The cover of a tank of melted wax at 75 °C is lifted by its front edge with the fingers, must stay open by itself at 95 to 110 degrees, and is made 2,000 times a year. Taking the hinge axis at mid-width as datum, it lies in a recess 522 mm wide whose front wall is at y 193.7; the tank's hot flange reaches y 168 at z -2, and in front of it the recess has a plastic rib 116 mm long, from y 169 to 171, with its top at z -0.5; and a stop strip behind has its top at z -1.5, from y 1 to -19. Under the cover goes a metal liner of 0.36 kg, 511 mm wide from y 6 to 164, with its top at z 2.5 and 3.4 mm holes at x ±65 and ±190, y 47 and 142; it carries two friction hinges of 0.5 N m each, 40 mm wide, at x ±160.

Hands touch this cover above hot metal, so it is a PC-ABS shell with 10 mm of air between its top and the liner. Walls are 2.5 mm, which keeps it to about 0.34 kg. With the liner the weight gives some 0.6 N m about the hinges, against 1.0 N m of friction, so it stays where it is left.

It is 519 mm wide, 1.5 mm clear of the recess on each side, and 15 mm high. That height sets the opening: the upper rear edge meets the stop strip at about 105 degrees.

A notch 116 x 14 mm in the front edge takes the fingers, and a window 11 mm high in its wall lets the tips hook under. A rib behind the window parts them from the liner. Eight bosses come down to the liner's holes, with 2.4 mm bores for tapping screws. Two 42 mm windows clear the hinges, and a lip runs along the rear edge for drips.

The model, in CadQuery:

```python
"""Tank lid. The hinge axis, which is the brief's datum, lies at y -2.25, z 370 here."""

import cadquery as cq

SIDES = (-1, 1)
THIN_WALL = 2.5
DRAFT = 0.5  # the screws' bores narrow by this much, in degrees a side
SHUT_OFF = 3  # the edges of a window in a side wall lean by this much, where the mould shuts on itself
BRACKET_T = 1.52
LID_X = 259.5
LID_Y = 190
LID_Z = (370, 385)
LID_NOTCH = (58, 14)
FINGER_GAP = 11
HINGE_X = 160
HINGE = (40, 24)
HINGE_NOTCH = (42, 356)  # the first is the width of the windows for the hinges; the second isn't used here
LINER_Z = 371
LINER_BOLTS = [(x, y) for x in (-190, -65, 65, 190) for y in (45, 140)]
TANK = dict(size=(456, 128, 84), corner=28, floor=10, t=1.9, flange=(513, 154, 6))  # 4.8 L to the rim
TANK_Y = 89
GUARD_Y = TANK_Y + TANK["flange"][1] / 2 + 1  # plastic ribs part the lid's finger pocket from hot metal


def outline(corners):
    """A closed outline; a third number rounds that corner."""
    points = [c[:2] for c in corners]
    sketch = cq.Sketch().polygon(points + points[:1])
    for x, y, *r in corners:
        if r:
            sketch = sketch.vertices(cq.selectors.NearestToPointSelector((x, y, 0))).fillet(r[0]).reset()
    return sketch


def slab(at, size, height, taper):
    """A rectangle extruded from its middle point and narrowing by taper."""
    return cq.Workplane("XY", origin=at).rect(*size).extrude(height, taper=taper)


def lid_form(inset=0):
    height = LID_Z[1] - LID_Z[0] - inset
    x, y, notch_x, notch_y = LID_X - inset, LID_Y - inset, LID_NOTCH[0] + inset, LID_Y - LID_NOTCH[1] - inset
    profile = outline([(-x, inset), (x, inset), (x, y, 8 - inset), (notch_x, y, 4 - inset), (notch_x, notch_y, 3 + inset),
                       (-notch_x, notch_y, 3 + inset), (-notch_x, y, 4 - inset), (-x, y, 8 - inset)])
    form = cq.Workplane("XY", origin=(0, 0, LID_Z[0])).placeSketch(profile).extrude(height, taper=1)
    if inset:
        return (
            form.edges()
            .filter(lambda e: e.Center().z > LID_Z[0] + 1 and (e.Center().y < 2 * inset or e.Center().z > LID_Z[1] - 2 * inset))
            .fillet(inset / 2)
        )
    form = form.union(slab((0, 0, LID_Z[0]), (2 * LID_X, 2 * THIN_WALL), THIN_WALL, 1))  # drip lip
    for s in SIDES:
        form = form.union(slab((s * (LID_X - 1.25), 0, LID_Z[0]), (THIN_WALL, 2 * THIN_WALL), 8, 1))
        form = form.union(slab((s * HINGE_X, 0, LID_Z[0]), (HINGE[0] + 7, 2 * THIN_WALL), height, 1))
    return form


def lid_windows():
    # a fingertip hooks under here
    windows = slab((0, LID_Y - LID_NOTCH[1], LID_Z[0]), (2 * LID_NOTCH[0] - 16, 8), FINGER_GAP, SHUT_OFF)
    for s in SIDES:
        windows = windows.union(
            slab((s * HINGE_X, 0, LID_Z[0]), (HINGE_NOTCH[0], 10), LID_Z[1] - LID_Z[0] - THIN_WALL, SHUT_OFF)
        )
    return windows


ceiling = LID_Z[1] - THIN_WALL
length = ceiling - LINER_Z - BRACKET_T

guard = slab((0, GUARD_Y - 2, ceiling), (2 * LID_NOTCH[0], 1.6), LID_Z[0] - ceiling, 1)
posts = (
    cq.Workplane("XY", origin=(0, 0, ceiling))
    .pushPoints(LINER_BOLTS)
    .circle(6.5 / 2)
    .extrude(-length, taper=1)
)
bores = (
    cq.Workplane("XY", origin=(0, 0, LINER_Z + BRACKET_T))
    .pushPoints(LINER_BOLTS)
    .circle(2.4 / 2)
    .extrude(length, taper=DRAFT)
)

result = (
    lid_form()
    .cut(lid_form(THIN_WALL))
    .cut(lid_windows())
    .union(guard)
    .union(posts)
    .cut(bores)
)
```
